- Job: the rear foot of a 125 g desktop robot with two driven wheels in front. It slides over desks and paper in any direction.
- It hangs under a circuit board 1.6 mm thick, whose underside is 22.9 mm above the floor. Datum: the point on that underside straight above the floor contact.
- Two 2.2 × 8 tapping screws come down through the board, 2.8 mm ahead of the datum and 5.4 mm to each side.
- Behind it, a connector may hang from the board, starting 5.4 mm from the datum.
- Load: 16 N down when someone leans on the robot, with about 6 N sideways as it is shoved.
- 10,000 a year.

A foot that slides every way needs a round end, so this is a post with a ball of 4 mm radius. ABS is hard and smooth enough for the light load, and one moulding does the whole job.

The post is hollow with a 1.5 mm wall, which avoids a thick core that would sink. It widens by 1° towards its open top, to 4.3 mm radius, and so stays 1 mm clear of the connector behind. Below the screw bosses the sideways 6 N acts on a lever of about 15 mm, and the ring there sees only some 2 MPa.

Two ears, 4.6 mm wide, carry the screws outside the post. The screws reach 6.4 mm below the board, so the 1.75 mm pilot holes are 7 mm deep. All of it draws from the top, holes included, without slides.

The model, in FreeCAD:

```python
"""Skid. A hollow post with a ball end; its origin is the middle of its top."""

import math
import FreeCAD as App
import Part
from FreeCAD import Vector

PCB_T = 1.6
DECK_Z = 24.5  # top of the main board
UNDER_Z = DECK_Z - PCB_T
PILOT_D = 1.75
PILOT_DEPTH = 7
BOSS_D = 4.6
SKID_R = 4
SKID_WALL = 1.5
SKID_DRAFT = 1
SKID_EARS = [(-2.8, -5.4), (-2.8, 5.4)]


def slot(start, end, width, z):
    """Draws a level slot between the centres of its two round ends."""
    a, b = Vector(start[0], start[1], z), Vector(end[0], end[1], z)
    along = (b - a).normalize() * (width / 2)
    side = Vector(-along.y, along.x, 0)
    return Part.Wire([
        Part.LineSegment(a - side, b - side).toShape(),
        Part.Arc(b - side, b + along, b + side).toShape(),
        Part.LineSegment(b + side, a + side).toShape(),
        Part.Arc(a + side, a - along, a - side).toShape(),
    ])


height, lean = UNDER_Z, math.tan(math.radians(SKID_DRAFT))


def post(radius):
    centre = Vector(0, 0, SKID_R - height)

    def on_ball(angle):
        a = math.radians(angle)
        return centre + Vector(radius * math.cos(a), 0, radius * math.sin(a))

    bottom = centre - Vector(0, 0, radius)
    rim = on_ball(-SKID_DRAFT)
    top = radius + (height - SKID_R) * lean
    section = Part.Wire([
        Part.Arc(bottom, on_ball(-(90 + SKID_DRAFT) / 2), rim).toShape(),
        Part.LineSegment(rim, Vector(top, 0, 0)).toShape(),
        Part.LineSegment(Vector(top, 0, 0), Vector(0, 0, 0)).toShape(),
        Part.LineSegment(Vector(0, 0, 0), bottom).toShape(),
    ])
    return Part.Face(section).revolve(Vector(0, 0, 0), Vector(0, 0, 1), 360)


ears = []
ear_depth = PILOT_DEPTH + 1.2
for x, y in SKID_EARS:
    inner = (x * 0.4, y * 0.4)
    ears.append(Part.makeLoft([
        slot(inner, (x, y), BOSS_D, 0),
        slot(inner, (x, y), BOSS_D - 2 * ear_depth * lean, -ear_depth),
    ], True, True))

skid = post(SKID_R).multiFuse(ears).removeSplitter()
skid = skid.cut(post(SKID_R - SKID_WALL))
for x, y in SKID_EARS:
    skid = skid.cut(Part.makeCylinder(PILOT_D / 2, PILOT_DEPTH, Vector(x, y, -PILOT_DEPTH)))

result = skid.removeSplitter()
Part.show(result)
```
